Supports the rear foot of a rover's camera mast and holds a battery beside it. Five a year.

- Datum: x and y from the middle of the rear axle, z from the chassis floor.
- Floor: screw holes at x 0, y 120 and 134, for 2.9 mm screws from below.
- Mast beam: 18 wide, centred on x = 0, underside at z 71. A 2.9 mm screw comes down through it at y 120 and reaches 11.5 below. It pulls or presses with up to 100 N.
- Battery: 43 × 28, 148 tall, 310 g, upright on the beam's right side, middle at x 31, y 113, bottom at z 71. A strap holds it round the middle.
- Below the battery: a control box up to z 62 and y 111; a speed controller from x 19, up to z 25.
- A cover screw at x 44, y 108.5 must stay within a driver's reach from above.
- 45 °C, damp.

Only a narrow foot fits beside the speed controller, while the battery needs a shelf above it. So this is a post with a one-sided ledge, a shape that sinters in PA12 without a tool.

- The post is 18 wide like the beam, and 24 long. Between a solid base and a solid top it is hollowed to two 3 mm end walls and a 2.4 mm web. That leaves about 150 mm², and 100 N gives 0.7 MPa. The mast's screw stands 7 behind the post's middle, so bending adds 100 × 7 × 12 / 13150 = 0.6 MPa: 1.3 MPa in the rear wall, little for PA12.
- The top is 17 deep, so the mast's screw has solid nylon for all its 11.5 mm. The thread's shear is 100 / (π × 2.9 × 11.5) = 1 MPa.
- The ledge is 3 thick, with its underside at z 68, 6 above the control box. A triangular rib 22 deep carries it.
- Lips 5 high at the right and front locate the battery with 0.3 of play; the strap does the rest.
- A 7 mm hole in the ledge lets a driver through to the cover's screw. It lies under the battery, which must come off first.

The part in FreeCAD (millimetres):

```python
"""Pedestal. Carries the foot beam, and the logic battery on a ledge beside it."""

import FreeCAD as App
import Part
from FreeCAD import Vector

PILOT = 2.3
FLOOR_Z = 21
DECK_SCREWS = [(x, y) for x in (-44, 44) for y in (51.5, 108.5)]
FOOT_TOP = 105
FOOT_BEAM = (18, 52, 13)
BEAM_Z, BEAM_SCREW_Y = FOOT_TOP - FOOT_BEAM[2], 120
PEDESTAL_Y, PEDESTAL_SCREW_Y = (115, 139), (120, 134)
LIPO, LIPO_AT = (43, 28, 148), (31, 113)
Z = Vector(0, 0, 1)


def block(x, y, z):
    """A box between two values on each axis."""
    return Part.makeBox(x[1] - x[0], y[1] - y[0], z[1] - z[0], Vector(x[0], y[0], z[0]))


def rod(start, way, d, length):
    """A cylinder from start along way."""
    return Part.makeCylinder(d / 2, length, Vector(*start), way)


def both(half):
    return -half, half


half, top = FOOT_BEAM[0] / 2, BEAM_Z - FLOOR_Z
right, near, far = LIPO_AT[0] + LIPO[0] / 2 + 0.3, LIPO_AT[1] - LIPO[1] / 2, LIPO_AT[1] + LIPO[1] / 2 + 0.3

pedestal = block(both(half), PEDESTAL_Y, (0, top))
pedestal = pedestal.cut(block(both(half), (PEDESTAL_Y[0] + 3, PEDESTAL_Y[1] - 3), (12, top - 17)))

points = [(half, top - 3), (half, top - 25), (right - 4, top - 3)]
gusset = Part.Face(Part.makePolygon([Vector(x, PEDESTAL_Y[0], z) for x, z in [*points, points[0]]]))
pedestal = pedestal.multiFuse([
    block(both(1.2), PEDESTAL_Y, (0, top)),
    block((half, right + 2), (near, far + 2), (top - 3, top)),
    block((right, right + 2), (near, far + 2), (top, top + 5)),
    block((half + 1, right), (far, far + 2), (top, top + 5)),
    gusset.extrude(Vector(0, 3, 0)),
]).removeSplitter()

for y in PEDESTAL_SCREW_Y:
    pedestal = pedestal.cut(rod((0, y, 0), Z, PILOT, 8))
pedestal = pedestal.cut(rod((0, BEAM_SCREW_Y, top), -Z, PILOT, 14))
pedestal = pedestal.cut(rod((*DECK_SCREWS[-1], top), -Z, 7, 3))  # a driver reaches the deck's screw through here

result = pedestal
Part.show(result)
```
